- Closes the right end of a scanner's frame, carries a handle and can be coupled to a second frame.
- Datum: the bar's inner face, midway between the rails.
- Two rails, 168 mm apart, end 4 mm beyond the inner face. Their ends are 19.56 wide and 20 high, up to 0.15 over, with corners chamfered 0.58 and an M5 thread in the middle, and must not roll.
- Handle on top: two M5 screws, 122 apart, 8 mm long below its foot. Pull up to 250 N.
- Next frame: its lugs are 9.5 thick with round ends of radius 10, on M5 bolts 24 mm outside each rail's middle. At the front its lug lies on the outside, at the rear on the inside.
- Front bolt: flatted head, 10 across, 7 over flats, 2.5 thick, flush with the inner face. Rear: a 10 mm lever collar on the outer face.
- Rain, mud, knocks.
- 60 a year.

Two lapped lugs of 9.5 mm set the bar's thickness at 19, so coupled frames end flush. Strength is no issue: half the handle's pull acts 23 mm inside each rail, under 3 N m. At 60 a year I mill it from 6061-T6 bar and anodise it.

Each rail stands in a socket 19.6 wide and 4 deep, which leaves 0.04 mm of play against rolling. The height is 20.3, to admit the profile's tolerance. An M5 screw in a 9.5 mm counterbore draws the rail home.

Round each socket the bar swells to a boss of 16.5 mm radius, leaving 2.7 mm of wall at the corners, less at the chamfered mouth. The boss is cut flat 13.5 mm from the rail's middle, so the next frame's round lug passes it by 0.5 mm. The front lug has a seat with flats that keeps the bolt from turning. The seat's corners are milled to a radius of 1 mm, which clears a sharp-edged head by 0.03 mm; at 1.6 mm they would foul it by 0.02 mm. Both faces carry a groove, 134 by 6 and 3 deep.

CAD program (CadQuery, mm):

```python
"""Right side bar. Inner face at x = 0. The front lug lies inside, the rear one outside, so that the next frame's lugs lap them;
the M5 flat-sided bolt and the lever that join two lugs come with that frame."""

import cadquery as cq

PITCH = {2: 0.4, 3: 0.5, 4: 0.7, 5: 0.8}  # ISO coarse threads
CLEAR = {2: 2.4, 3: 3.4, 4: 4.5, 5: 5.5}  # clearance holes
LEAD = 0.3  # lead-in chamfer of bores
EDGE = 0.5  # chamfer round the sockets' mouths
HEAD_D, HEAD_FLATS, HEAD_T = 10, 7, 2.5  # head of the bolt to the next frame: across, over flats, thickness; sunk against turning
POCKET_R = 1  # corners of that head's seat; 1.6 would foul a sharp-edged head
RAIL = 20  # 20 x 20 profile with slot 6
RAIL_GAP = 168
BAR_SOCKET, BAR_SOCKET_R = (19.6, 20.3, 4), 0.8  # width, height with room for the extrusion's 0.15, depth; corners
BAR_T, BOSS_R, BOSS_FLAT, BAR_BLEND, BAR_EDGE = 19, 16.5, 13.5, 4.5, 0.8
LUG_T, LUG_AT, LUG_SINK = BAR_T / 2, 24, (10.5, 3)  # a mating lug's round end clears the boss by 0.5
BAR_GROOVE = (134, 6, 3)  # length, width, depth
BAR_SINK = (9.5, 6)
HANDLE_HOLES = 122
HANDLE_THREAD = 10
FRONT, REAR = -1, 1


def sink(y, d, depth):
    """A bore from the outer face, with its lead-in."""
    r = d / 2
    return (
        cq.Workplane("XY", origin=(BAR_T, y, 0))
        .polyline([(0, 0), (0, r + LEAD), (-LEAD, r), (-depth, r), (-depth, 0)])
        .close()
        .revolve(360, (0, 0), (1, 0))
    )


def tapped(at, m, depth):
    """A thread from above, and its core hole two pitches deeper."""
    thread = cq.Workplane("XY", origin=at).circle(m / 2).extrude(-depth)
    core = cq.Workplane("XY", origin=at).circle((m - PITCH[m]) / 2).extrude(-(depth + 2 * PITCH[m]))
    return thread.union(core)


def head_seat(at):
    """The seat of a flatted head, flats upright."""
    return (
        cq.Workplane("YZ", origin=at)
        .circle(HEAD_D / 2 + 0.25)
        .extrude(HEAD_T)
        .intersect(cq.Workplane("YZ", origin=at).rect(HEAD_FLATS + 0.1, 2 * HEAD_D).extrude(HEAD_T))
        .edges("|X")
        .fillet(POCKET_R)
    )


h, at = RAIL / 2, RAIL_GAP / 2
bar = (
    cq.Workplane("YZ")
    .rect(RAIL_GAP, RAIL)
    .extrude(BAR_T)
    .pushPoints([(-at, 0), (at, 0)])
    .circle(BOSS_R)
    .extrude(BAR_T)
    .edges("|X")
    .filter(lambda e: abs(e.Center().y) < at and abs(e.Center().z) > 1)
    .fillet(BAR_BLEND)
    .intersect(cq.Workplane("YZ").rect(RAIL_GAP + 2 * BOSS_FLAT, 2 * RAIL).extrude(BAR_T))
    .faces("|X")
    .edges()
    .chamfer(BAR_EDGE)
)
for end, x, outer in ((FRONT, 0, "<X"), (REAR, BAR_T - LUG_T, ">X")):
    lug = (
        cq.Workplane("YZ", origin=(x, end * (at + LUG_AT / 2), 0))
        .slot2D(LUG_AT + RAIL, RAIL)
        .extrude(LUG_T)
        .faces(outer)
        .edges()
        .chamfer(BAR_EDGE)
    )
    bar = bar.union(lug)
for x, way in ((0, 1), (BAR_T, -1)):
    bar = bar.cut(cq.Workplane("YZ", origin=(x, 0, 0)).slot2D(*BAR_GROOVE[:2]).extrude(way * BAR_GROOVE[2]))

# the rails' sockets
sockets = (
    cq.Workplane("YZ")
    .rarray(RAIL_GAP, 1, 2, 1)
    .rect(*BAR_SOCKET[:2])
    .extrude(BAR_SOCKET[2])
    .edges("|X")
    .fillet(BAR_SOCKET_R)
)
bar = bar.cut(sockets)
for end in (FRONT, REAR):
    mouth = cq.selectors.BoxSelector((-0.2, end * at - 10.5, -11), (0.2, end * at + 10.5, 11), boundingbox=True)
    bar = bar.edges(mouth).chamfer(EDGE)

for end in (FRONT, REAR):
    bar = bar.cut(sink(end * at, *BAR_SINK))
    bar = bar.cut(
        cq.Workplane("YZ")
        .pushPoints([(end * at, 0), (end * (at + LUG_AT), 0)])
        .circle(CLEAR[5] / 2)
        .extrude(BAR_T)
    )
    bar = bar.cut(tapped((BAR_T / 2, end * HANDLE_HOLES / 2, h), 5, HANDLE_THREAD))
bar = bar.cut(head_seat((0, -at - LUG_AT, 0)))
bar = bar.cut(sink(at + LUG_AT, *LUG_SINK))

result = bar
```
